- Carries one rotor of an eight-rotor camera drone, and brings its three AWG18 motor leads to the hub.
- Distances are from the hub's centre. Two hub plates, 10 mm apart, grip the arm out to 88 mm. M3 bolts pass vertically through it at 26 and 45 mm. Two upright M3 screws flank it at 82 mm, 13.2 mm apart.
- The rotor axis is at 445 mm. The motor stands on top, held by two M3 screws from below, 9.5 mm either side of the axis. Its shaft and a 7 mm clip reach up to 2.2 mm below its mounting face.
- Plugs made to suit will back up the screws. Each screw pair is centred 21 mm from an end.
- The leads enter one side 36 mm inboard of the rotor axis and leave the same side at 66 mm. At both places a rubber grommet, 14 x 6.5 mm where it passes through the wall, keeps them off the edges.
- Lift is 13 N at most. The rotor may rise 8 mm under it.
- 900 a year, and 300 more in a second colour.

The arm is a cantilever with a free length of 445 - 88 = 357 mm. A 10 mm square tube fills the gap between the plates, passes between the flanking screws and gives the motor a flat seat. With a 1 mm wall its second moment is 492 mm⁴, so 13 N lifts the rotor 5.8 mm. Stress at the hub's edge is only 47 MPa, so stiffness decides the section.

I saw 6061-T6 tube to 451.5 mm, mill it and anodise it. Stock tube needs no tooling.

The lead slots are 14 x 6.5 mm with round ends. They lie in the middle of one side wall, where bending stress is least, and the section modulus there drops only from 98 to 94 mm³. An 8.4 mm opening in the top wall clears the shaft and its clip. All screw holes are 3.2 mm, and one more of that size lies on the rotor axis.

CAD program (FreeCAD, mm):

```python
"""Long arm, along x from its root, which lies 14.5 mm from the hub's centre; z = 0 is the tube's centre line."""

import FreeCAD as App
import Part
from FreeCAD import Vector

LONG_R = 445
TUBE, TUBE_WALL = 10, 1
ARM_TIP = 21  # tube beyond the rotor axis
MOUNT_PITCH = 19
M3_CLEAR = 3.2
HANGER_R = 45
BOLT_RS = (HANGER_R - MOUNT_PITCH, HANGER_R)  # the two bolts through each arm
ARM_ROOT_R = sum(BOLT_RS) / 2 - ARM_TIP  # both ends of a tube take the same plug
GROMMET_L = 14
GROMMET_W = 6.5
ENTRY_BACK = 36  # the leads enter the arm's side so far from the rotor axis
EXIT_R = 66  # they leave the same side between the plates
RELIEF_D, RELIEF_DEPTH = 8.4, 1.4  # under the motor's shaft and clip
rotor_r = LONG_R


def slot(x):
    """Grommet slot through the arm's -y side, centred at x."""
    r = GROMMET_W / 2
    h = GROMMET_L / 2 - r
    wire = Part.Wire([
        Part.LineSegment(Vector(x - h, 0, -r), Vector(x + h, 0, -r)).toShape(),
        Part.Arc(Vector(x + h, 0, -r), Vector(x + h + r, 0, 0), Vector(x + h, 0, r)).toShape(),
        Part.LineSegment(Vector(x + h, 0, r), Vector(x - h, 0, r)).toShape(),
        Part.Arc(Vector(x - h, 0, r), Vector(x - h - r, 0, 0), Vector(x - h, 0, -r)).toShape(),
    ])
    return Part.Face(wire).extrude(Vector(0, -TUBE, 0))


motor_x = rotor_r - ARM_ROOT_R
length = motor_x + ARM_TIP
bore = TUBE - 2 * TUBE_WALL
tube = Part.makeBox(length, TUBE, TUBE, Vector(0, -TUBE / 2, -TUBE / 2))
tube = tube.cut(Part.makeBox(length + 2, bore, bore, Vector(-1, -bore / 2, -bore / 2)))

hole_xs = [r - ARM_ROOT_R for r in BOLT_RS]
hole_xs += [motor_x + i * MOUNT_PITCH / 2 for i in (-1, 0, 1)]
for x in hole_xs:
    tube = tube.cut(Part.makeCylinder(M3_CLEAR / 2, 2 * TUBE, Vector(x, 0, -TUBE)))

tube = tube.cut(Part.makeCylinder(RELIEF_D / 2, TUBE, Vector(motor_x, 0, TUBE / 2 - RELIEF_DEPTH)))

for x in (EXIT_R - ARM_ROOT_R, motor_x - ENTRY_BACK):
    tube = tube.cut(slot(x))

result = tube
Part.show(result)
```
